This shaft brings a belt's drive to the reducer that rolls a robot's forearm. A 25 mm tube full of leads passes through its middle and turns at another speed. Measured rearward from the reducer's input face, a 35 × 47 × 7 mm ball bearing sits at 159.5 to 166.5 mm, and a belt pulley of 35 mm bore at 175.5 to 195.7, held by a set screw. The input face is a 56 mm round flange with six M3 threads on a 46 mm circle. Between flange and bearing, a fixed guard tube of 41 mm bore surrounds the shaft. It carries 2.8 N m at peak and runs at 2,750 rpm. One goes into each of 400 robots a year.

Room decides this part, not torque. The lead tube needs a hole with clearance and the bearing fixes the outside, so I bore it 29 mm right through. That leaves 2 mm round the tube and a 3 mm wall under the bearing. The stress at 2.8 N m is 2,800 / 4,451 = 0.6 MPa.

C45 bar is drilled, then turned against the tailstock so that the thin shaft runs true. The rear 36 mm are 35.01 mm in diameter, a light press for the bearing, and take the pulley too. Ahead of them the shaft steps up to 38 mm: the shoulder locates the bearing, and 1.5 mm remain to the guard.

The front flange is 62 mm across. A recess 56 mm wide and 3 deep centres it on the reducer's input, and six 3.4 mm holes go through the 5 mm behind it. Their screw heads clear the 38 mm body. The steel is blackened.

The model, in CadQuery:

```python
"""Roll shaft. z runs forward from its rear end; the reducer's input face lies at z = 195.5."""

import cadquery as cq

SEAT = 0.01  # goes onto a bearing's seat on a shaft (k5)
LEAD = 0.5  # lead-in chamfer
CLEAR = {3: 3.4, 4: 4.5, 5: 5.5, 6: 6.6, 8: 9, 10: 11, 12: 13.5, 16: 18}

# strain wave reducer, hollow unit 25 with input flange, 50 to 1, 39 N m
WAVE_25_LENGTH, WAVE_25_FLANGE = 48.5, (12, 21)
REGISTER = 3  # depth of the recess that centres the shaft on the reducer's input
WAVE_BORE, WAVE_FLANGE = 29, (56, 6)  # the J4 reducer's input
BOLT_PCD, BOLT_COUNT, BOLT_SCREW = 46, 6, 3
ELBOW_BACK = -70
ELBOW_FRONT = 130
J4_BEARING = (35, 47, 7)
J4_OUTPUT = ELBOW_FRONT + WAVE_25_FLANGE[1]
J4_INPUT = J4_OUTPUT - WAVE_25_LENGTH - WAVE_FLANGE[1]
J4_PULLEY_X = ELBOW_BACK - 9
J4_SHAFT_END = J4_PULLEY_X - 20

seat_r, body_r, flange_r = (J4_BEARING[0] + SEAT) / 2, 38 / 2, 62 / 2
bore_r, register_r = WAVE_BORE / 2, WAVE_FLANGE[0] / 2
shoulder = ELBOW_BACK + J4_BEARING[2] - J4_SHAFT_END
input_face = J4_INPUT - J4_SHAFT_END
flange_back = input_face - 5
length = input_face + REGISTER

outside = [
    (seat_r - LEAD, 0), (seat_r, LEAD), (seat_r, shoulder),
    (body_r - LEAD, shoulder), (body_r, shoulder + LEAD), (body_r, flange_back),
    (flange_r - LEAD, flange_back), (flange_r, flange_back + LEAD),
    (flange_r, length - LEAD), (flange_r - LEAD, length),
]
bore = [
    (bore_r + LEAD, 0), (bore_r, LEAD),
    (bore_r, input_face - LEAD), (bore_r + LEAD, input_face),
    (register_r, input_face), (register_r, length - LEAD), (register_r + LEAD, length),
]
shaft = (
    cq.Workplane("XZ")
    .polyline(outside + bore[::-1])
    .close()
    .revolve(360, (0, 0), (0, 1))
)

# input screws
screws = (
    cq.Workplane("XY", origin=(0, 0, input_face))
    .polarArray(BOLT_PCD / 2, 180 / BOLT_COUNT, 360, BOLT_COUNT)
    .circle(CLEAR[BOLT_SCREW] / 2)
    .extrude(-5)
)

result = shaft.cut(screws)
```
